A double gear is wanted for the fast end of a micro servo's train. It turns loose on a fixed 1.2 mm steel pin at about 4,200 rpm and passes on 4.6 mN·m when the servo stalls.

Heights are from the underside of its larger gear, which rests on a 2.2 mm ring. It is driven at z −0.1 to 1.9 by a nylon pinion: 9 teeth, module 0.2, 20°, shift +0.8, 2.4 mm over the tips, nominal centres 5.5 mm. It drives a nylon wheel at z 1.15 to 2.15: 38 teeth, module 0.25, 20°, shift −0.6, 9.8 mm over the tips, nominal centres 6.0 mm. The reductions are 5.2:1 in and 3.8:1 out. The next gear on the pin starts at z 2.25. The case deck lies 0.2 mm below, with a groove 0.3 mm deep at radius 2.25 to 3.15. Greased; two million a year.

Both mates are nylon, so this gear is acetal, which makes two unlike pairs. It is moulded in one piece with 47 teeth below and 10 above.

The wheel is 0.9 mm thick and the bore 1.26 mm, 0.06 over the pin. The upper pinion is shifted by +0.6 and keeps a rim of 0.41 mm round the bore. That is thin for acetal, so the pinion is kept short. A shoulder 3.8 mm across and 0.15 mm high lies under it and feeds it from the wheel. Only 1.1 mm of free teeth is left, enough for the mating wheel's 1.0 mm, and the shoulder passes 0.1 mm under that wheel.

The gate sits in a pocket 0.3 mm deep under the wheel, at radius 2.7 mm. Its stub stays off the resting face and runs over the groove in the deck. The top ends at z 2.15, with 0.1 mm of end play to the next gear.

The model, in CadQuery:

```python
"""Gear A."""

from math import acos, cos, degrees, pi, radians, sin, tan
import cadquery as cq

UPPER_SEAM = 16.0
LEAD_IN = 0.15
RUN = 0.06
WHEEL_GAP = 0.25
STAGES = [(0.2, 9, 47, 20, 0.8, -1.26, 0.04, 2.4, 9.38),
          (0.25, 10, 38, 20, 0.6, -0.6, 0.06, 3.22, 9.8),
          (0.3, 8, 32, 20, 0.5, -0.5, 0.04, 3.25, 9.84),
          (0.4, 7, 23, 25, 0.3, -0.3, 0.04, 3.76, 9.7)]
CENTRES = [5.5, 6.0, 6.0, 6.0]  # of each stage
ROOT_GAP = 0.25  # in modules
A_FACE = 0.9
B_FACE = 1.0
A_Z = UPPER_SEAM + 0.2
B_Z = A_Z + A_FACE + WHEEL_GAP
A_SHOULDER_D, A_SHOULDER = 3.8, 0.15  # under the pinion, which stands no higher than the wheel it drives, so that its thin rim fills from the wheel below
GATE_POCKET_R, GATE_POCKET_D, GATE_POCKET_DEPTH = 2.7, 1.8, 0.3  # under the wheel, so that the gate's vestige passes what lies below
PIN_D = 1.2


def polar(radius, angle):
    return radius * cos(radians(angle)), radius * sin(radians(angle))


def gear_outline(module, teeth, pressure_angle, shift, backlash, tip_r, root_r):
    """Involute teeth with round roots, one of them on +x."""
    angle, step = radians(pressure_angle), 360 / teeth
    base_r = module * teeth / 2 * cos(angle)
    foot_r = max(base_r, root_r + 0.3 * module)
    thickness = pi / 2 + 2 * shift * tan(angle) - backlash / module / 2
    flank = []
    for share in (0, 0.12, 0.35, 0.65, 1):
        radius = foot_r + share * (tip_r - foot_r)
        roll = acos(min(base_r / radius, 1))
        flank.append((radius, degrees(thickness / teeth + tan(angle) - angle - tan(roll) + roll)))
    outline = cq.Workplane("XY").moveTo(*polar(foot_r, -flank[0][1]))
    for k in range(teeth):
        middle = k * step
        rising = [polar(radius, middle - half) for radius, half in flank]
        falling = [polar(radius, middle + half) for radius, half in flank]
        outline = (
            outline
            .spline(rising[1:], includeCurrent=True)
            .threePointArc(polar(tip_r, middle), falling[-1])
            .spline(falling[-2::-1], includeCurrent=True)
            .threePointArc(polar(root_r, middle + step / 2), polar(foot_r, middle + step - flank[0][1]))
        )
    return outline.close()


def pinion_outline(stage):
    module, teeth, _, angle, shift, _, backlash, pinion_d, wheel_d = STAGES[stage]
    return gear_outline(module, teeth, angle, shift, backlash, pinion_d / 2, CENTRES[stage] - wheel_d / 2 - ROOT_GAP * module)


def wheel_outline(stage):
    module, _, teeth, angle, _, shift, backlash, pinion_d, wheel_d = STAGES[stage]
    return gear_outline(module, teeth, angle, shift, backlash, wheel_d / 2, CENTRES[stage] - pinion_d / 2 - ROOT_GAP * module)


stage = 0
face = A_FACE
height = B_Z + B_FACE - A_Z
shaft_d = PIN_D
shoulder = A_SHOULDER

wheel = wheel_outline(stage).extrude(face)
pinion = pinion_outline(stage + 1).extrude(height - face).translate((0, 0, face))
collar = cq.Workplane("XY").circle(A_SHOULDER_D / 2).extrude(face + shoulder)
gate_pocket = cq.Solid.makeCone(GATE_POCKET_D / 2, GATE_POCKET_D / 2 - GATE_POCKET_DEPTH, GATE_POCKET_DEPTH,
                                pnt=cq.Vector(GATE_POCKET_R, 0, 0))

result = (
    wheel
    .union(pinion)
    .union(collar)
    .copyWorkplane(cq.Workplane("YX"))
    .cskHole(shaft_d + RUN, shaft_d + 2 * LEAD_IN, 82, height)
    .cut(gate_pocket)
)
```
